A 6 W chip, 23 mm square, needs a heat sink. A thermal pad 19 mm square, squeezed to 0.5 mm and rated 6 W/mK, lies between them.

Air flows over the board in one direction at about 3 m/s, and may enter the card at 45 °C. A spring clip of 1 mm wire holds the sink. It crosses the sink's centre in the air's direction, low down, and drops to the board 14.25 mm either side of centre, measured to the wire's middle.

Two such sinks stand side by side across the air at 32.5 mm pitch. Above the pad there is 30 mm of height. We use three per card, so 30,000 a year.

The clip and the neighbour set the footprint. I take 26.5 mm along the air, 0.5 mm clear of the wire at each end, and 30.5 mm across it, which leaves 2 mm to the next sink.

Twelve fins, 0.8 mm thick at 2.7 mm pitch, run along the air on a 2.5 mm base. The number is even, so a 1.9 mm gap falls on the centre line and the clip wire lies in it on the base.

Total height is 23 mm. That gives 12 × 2 × 26.5 × 20.5 = 13,000 mm² of fin. At an assumed 50 W/m²K, 6 W warms it by about 9 K, and the pad adds 1.4 K.

Gaps 1.9 mm wide and 20.5 mm deep are too slender for an ordinary extrusion, so the fins are skived from aluminium 6063. The sink needs no holes, and it is anodised black.

The model, in OpenSCAD:

```openscad
// Bridge sink.

$fn = 96;

width = 26.5;
fins = 12;
pitch = 2.7;
fin = 0.8;
base = 2.5;
height = 23;

sink_length = (fins - 1) * pitch + fin;

module fin_row() {
    for (i = [0 : fins - 1])
        translate([-width / 2, -sink_length / 2 + i * pitch, 0])
            cube([width, fin, height]);
}

module bridge_sink() {
    union() {
        translate([-width / 2, -sink_length / 2, 0])
            cube([width, sink_length, base]);
        fin_row();
    }
}

bridge_sink();
```
